The transmitter's power switch lies too deep for a finger, so it needs a thumb piece. Heights are from the circuit board's top. The switch's housing ends at 4.7 mm. Its lever is 2 mm square, ends at 8.7 mm and moves 2 mm sideways, with a detent. The panel above runs from 12.8 to 14.0 mm. Its slot is 5.8 mm long in the direction of travel and 5.6 mm across, centred on the middle of the travel. The slot must stay closed in both positions. The piece goes onto the lever before the panel is fitted, and must stay on it when the transmitter is shaken. A light push with one finger is the only load. 100,000 a year.

Three jobs stack up here: hold the lever, close the slot, meet the thumb. One small ABS moulding does them all.

At the bottom a square socket of 1.96 mm presses onto the 2 mm lever over 3.3 mm. It ends 0.7 mm above the switch's housing, so it doesn't rub.

Under the panel lies a plate of 9 x 7 mm, with 0.3 mm of play. The slot's end is 2.9 mm from the middle and the plate moves 1 mm each way, so it must reach 3.9 mm. It reaches 4.5 mm. The plate also traps the slider under the panel if the press fit ever lets go.

The thumb ridge is 3 x 5 mm and stands 2.6 mm above the panel, with chamfered edges. A tapered hole continues above the socket and keeps the stem from being a thick lump. It ends 0.5 mm below the plate's top, though, so the ridge is still solid, 3 mm thick on a 1 mm plate, and its faces can sink. Before the mould is cut, the hole must go 3 mm higher at the same taper; that leaves 1.6 mm over it and 0.7 mm on either side.

The model, in CadQuery:

```python
"""Slider."""

import math
import cadquery as cq

DRAFT = 1
WALL = 1.6
SHIELD_TOP = 38
SWITCH_TRAVEL = 2
SLIDER_W, SLIDER_L, SLIDER_TOP = 3, 5, 40.2
PCB_LOW, PCB_T = 22, 1.6
PCB_TOP = PCB_LOW + PCB_T


def lean(height, angle=DRAFT):
    return height * math.tan(math.radians(angle))


def block(z0, z1, width, length, corner, draft=DRAFT):
    """A block with round corners, of that width and length at z0, which narrows by the draft toward z1."""
    less = lean(abs(z1 - z0), draft)
    foot = cq.Sketch().rect(width, length).vertices().fillet(corner).reset()
    head = cq.Sketch().rect(width - 2 * less, length - 2 * less).vertices().fillet(corner - less).reset()
    return (
        cq.Workplane("XY", origin=(0, 0, z0))
        .placeSketch(foot, head.moved(cq.Location(cq.Vector(0, 0, z1 - z0))))
        .loft(ruled=True)
    )


SLIDER_LOW = PCB_TOP + 5.4
SWITCH_LEVER = 2


def make_slider():
    """Power slider: thumb ridge, a plate that shuts the slot, and a socket on the switch's lever.

    z = 0 is the socket's lower end, 5.4 mm above the circuit board's top; x is the direction of travel.
    """
    plate = SHIELD_TOP - WALL - 0.3 - SLIDER_LOW
    socket = block(0, plate - 1, SWITCH_LEVER + 2.2, SWITCH_LEVER + 2.2, 0.6, -DRAFT)
    cover = (
        cq.Workplane("XY", origin=(0, 0, plate - 1))
        .box(SLIDER_W + 2 * SWITCH_TRAVEL + 2, SLIDER_L + 2, 1, centered=(True, True, False))
        .edges("|Z")
        .fillet(1)
    )
    ridge = (
        block(plate, SLIDER_TOP - SLIDER_LOW, SLIDER_W, SLIDER_L, 0.8, 2 * DRAFT)
        .faces(">Z")
        .edges()
        .chamfer(0.4)
    )
    lever = cq.Workplane("XY").box(SWITCH_LEVER - 0.04, SWITCH_LEVER - 0.04, 3.3, centered=(True, True, False))
    bore = cq.Solid.makeCone(1.8 / 2, 1.6 / 2, plate - 0.5 - 3.3, pnt=cq.Vector(0, 0, 3.3))
    return socket.union(cover).union(ridge).cut(lever).cut(cq.Workplane(obj=bore))


result = make_slider()
```
